An aircraft's clear cover has a round opening through which the crew reaches the motor's arming plug and the main switch. Design the surround of that opening. Water running down the cover must not get in.

Heights are from the underside of the cover's rim. The cover is a dome 1 mm thick, 42 mm high inside, over an oval of 336 x 400 mm. Its hole is 51 mm across, 38 mm ahead of the middle. Keep further holes out of the dome.

Below it, plug and switch lie within a circle of 41 mm around the hole's axis. The plug's top is at 57.6 mm, and fingers must be able to grip it. The plug's socket reaches further out: its two screw heads to a circle of 44.3 mm, with their tops at 40 mm, and its flange to one of 48.1 mm, with its top at 37.6 mm.

A bought rubber cap closes the opening. It stretches over a 50 mm round, grips 7 mm of it, and has 8 mm of free height inside above the top edge.

Loads are only those of a hand pulling cap and plug, and pressing them on again. Twenty a year.

Water has to run round the opening, so a collar stands up through the cover. Its outside is 50 mm, to suit cap and hole, and its wall 2 mm, which leaves a 46 mm bore. That is 2.5 mm clear of plug and switch all round, but only 0.8 mm clear of the socket's screw heads. The socket's flange reaches 1 mm out under the collar, whose lower edge passes just 0.4 mm above it. Tray and stand can use that up, so try hatch and cover on dry before bonding, and file the lower edge there if it touches.

The top is at 51 mm. The plug then stands 6.6 mm proud, enough for fingers, and the cap's roof clears it by 1.4 mm. The dome's outside is at about 42 mm on the hole's axis and 42.9 mm at the collar's rear, so at least 8.1 mm of collar shows and the cap finds its 7 mm of grip. A 0.8 mm chamfer helps it on.

A flange 62 mm across and 1.5 mm thick lies under the dome and follows its curve. It is bonded and sealed there over a ring 5.5 mm wide, so the dome needs no screws, and a pull on the cap presses the flange against the dome. Pressing the cap on pulls at the bond instead, but a push of 50 N on its 980 mm² is only 0.05 MPa.

That curved flange is why I sinter it in nylon: no tool is needed.

The model, in build123d:

```python
"""Hatch. A collar that stands up through the cover, so that water runs round it; its flange is bonded and sealed under the dome.
Its origin is on the hole's axis, level with the underside of the cover's rim; Y points ahead."""

import math
from build123d import *

BAY_A = 183
BAY_B = 215
COVER_T = 1.2
COVER_FLANGE = 14
COVER_RISE = 42
HATCH_Y, HATCH_D, HATCH_WALL, HATCH_TOP, HATCH_FLANGE = 38, 50, 2, 51, (62, 1.5)  # the round fitting on the cover's crown, over arming plug and switch
UP = (Align.CENTER, Align.CENTER, Align.MIN)


def sin(degrees):
    return math.sin(math.radians(degrees))


def cos(degrees):
    return math.cos(math.radians(degrees))


def dome(wall):
    """The cover's bubble: a cap on an oval, lofted through level sections."""
    a, b, sections = BAY_A - COVER_FLANGE - COVER_T, BAY_B - COVER_FLANGE - COVER_T, []
    for angle in (70, 60, 50, 40, 30, 20, 10, 2):
        share, rise = sin(angle) / sin(70), (cos(angle) - cos(70)) / (1 - cos(70))
        with BuildSketch(Plane.XY.offset(COVER_RISE * rise + wall)) as section:
            Ellipse((a + 0.4 * wall) * share, (b + 0.4 * wall) * share)
        sections.append(section.sketch)
    return loft(sections, mode=Mode.PRIVATE)


inside = lambda wall: Pos(0, -HATCH_Y, 0) * dome(wall)
with BuildPart() as part:
    Cylinder(HATCH_FLANGE[0] / 2, HATCH_TOP, align=UP)
    add(inside(0), mode=Mode.INTERSECT)
    Cylinder(HATCH_D / 2, HATCH_TOP, align=UP)
    chamfer(part.edges().group_by(Axis.Z)[-1], 0.8)
    Hole(HATCH_D / 2 - HATCH_WALL)
    add(inside(-HATCH_FLANGE[1]), mode=Mode.SUBTRACT)

result = part.part
```
